A pallet truck's battery bay rises 125 mm behind a fixed frame, and this wall closes its front; 150 a year. Heights are from the underside of the bay's floor. The side walls stand 652 mm apart and are 454 high; the lid's top is at 471. Two rams push up through lugs welded to the outer face, 195 mm either side of centre, with pins at height 109 and 63 mm out, each with up to 17.3 kN. Battery leads go through to a fixed opening 70 wide and 34 high, on centre, whose middle moves from height 294 with the bay down to 169 with it up. Two fixed proximity switches, 144 mm right of centre, must both see steel when the bay is down (heights 16 and 144), and only the upper one when it is up (minus 109 and 19). A junction box inside needs M5 threads 300 mm left of centre at heights 245 and 323.

Each ram pushes 63 mm in front of the wall, so besides its lift it feeds in 17.3 x 63 = 1.1 kN m of bending. That calls for thick plate: 25 mm S355, laser-cut and welded to floor and sides.

The lead slot is on centre, 70 mm wide and 175 mm high. The stroke of 125 plus the fixed opening's 34 makes 159 mm, so 8 mm is spare at each end and the wall never nips a lead. Its corners have a 17 mm radius.

The lower edge is straight and level with the floor's underside. It doubles as the target for the lift switches: down, it covers both; up, it has risen past the lower one. The slot stays clear of their line.

Most of the top edge rises to 479, which hides the lid's front edge over the middle. Near the sides it steps down to their height of 454. Two tapped M5 holes take the junction box.

CAD program (build123d, mm):

```python
"""Front wall. The underside of the bay's floor, from which heights are given, is at z = 431; the outer face is at x = 0, and +y is left."""

from build123d import *

CUT = Mode.SUBTRACT
SIDES = (-1, 1)
THICK = 15
HEAVY = 25
STROKE, LIFT = 125, 75
BAY_Y = 341
BAY_TOP = 885
BAY_CROWN = 910
BAY_WALL = THICK
FRONT_T = HEAVY
BAY_FLOOR = 456
FLOOR_T = HEAVY
BAY_IN = BAY_Y - BAY_WALL
FLOOR_UNDER = BAY_FLOOR - FLOOR_T
POWER_HOLE_Z = 650
CUT_OFF_AT = (468, -115)
BOX_Z = (1328, 1590)
BOX_MID = (BOX_Z[0] + BOX_Z[1]) / 2
EAR = 12
CHARGER_AT = (480, 420)
TOP_UNITS = {"traction": ((452, 166), 120, 128, 62), "switch": (CUT_OFF_AT, 72, 36, 40), "fuse": ((455, -168), 60, 44, 40), "contactor": ((497, -213), 50, 40, 46),
             "precharge": ((503, -262), 34, 30, 26)}
PANEL_UNITS = {"steering": ((66, 452), 104, 96, 22), "converter": ((-84, 452), 84, 84, 28), "hub": ((-84, 614), 84, 88, 40), "safety": ((84, 614), 84, 88, 40)}
BOX_UNITS = {"computer": ((-130, BOX_MID), 130, 190, 42), "radio": ((150, BOX_MID), 80, 90, 26)}
UNITS = {**TOP_UNITS, **PANEL_UNITS, **BOX_UNITS, "charge": (CHARGER_AT, 76, 60, 40), "junction": ((300, 715), 66, 36, 22)}


def mirrored(corners, k=0):
    """Half an outline, followed by its mirror image in coordinate k."""
    return [*corners, *[tuple(-v if i == k else v for i, v in enumerate(c)) for c in corners[::-1] if c[k]]]


def ears(*units):
    centres = []
    for unit in units:
        (u, v), length, _, _ = UNITS[unit]
        reach = (length + EAR) / 2
        centres += [(u + s * reach, v) if unit in (*TOP_UNITS, "charge") else (u, v + s * reach) for s in SIDES]
    return centres


def outline(*corners):
    """A face through corners (x, y), rounded where a radius follows."""
    if sum(a[0] * b[1] - a[1] * b[0] for a, b in zip(corners, corners[1:] + corners[:1])) < 0:
        corners = corners[::-1]
    with BuildSketch(mode=Mode.PRIVATE) as face:
        Polygon(*[c[:2] for c in corners], align=None)
        for x, y, *radius in corners:
            if radius:
                fillet(face.vertices().sort_by_distance((x, y, 0))[0], radius[0])
    return face.sketch


def holes(d, *centres):
    """Round holes in the open sketch."""
    with Locations(*centres):
        Circle(d / 2, mode=CUT)


with BuildPart() as part:
    with BuildSketch(Plane.YZ):
        add(outline(*mirrored([(BAY_IN, FLOOR_UNDER), (BAY_IN, BAY_TOP), (258, BAY_TOP, 10), (238, BAY_CROWN, 30)])))
        with Locations((0, POWER_HOLE_Z + LIFT - STROKE / 2)):
            RectangleRounded(70, STROKE + 50, 17, mode=CUT)
        holes(5, *ears("junction"))
    extrude(amount=-FRONT_T)

result = part.part
```
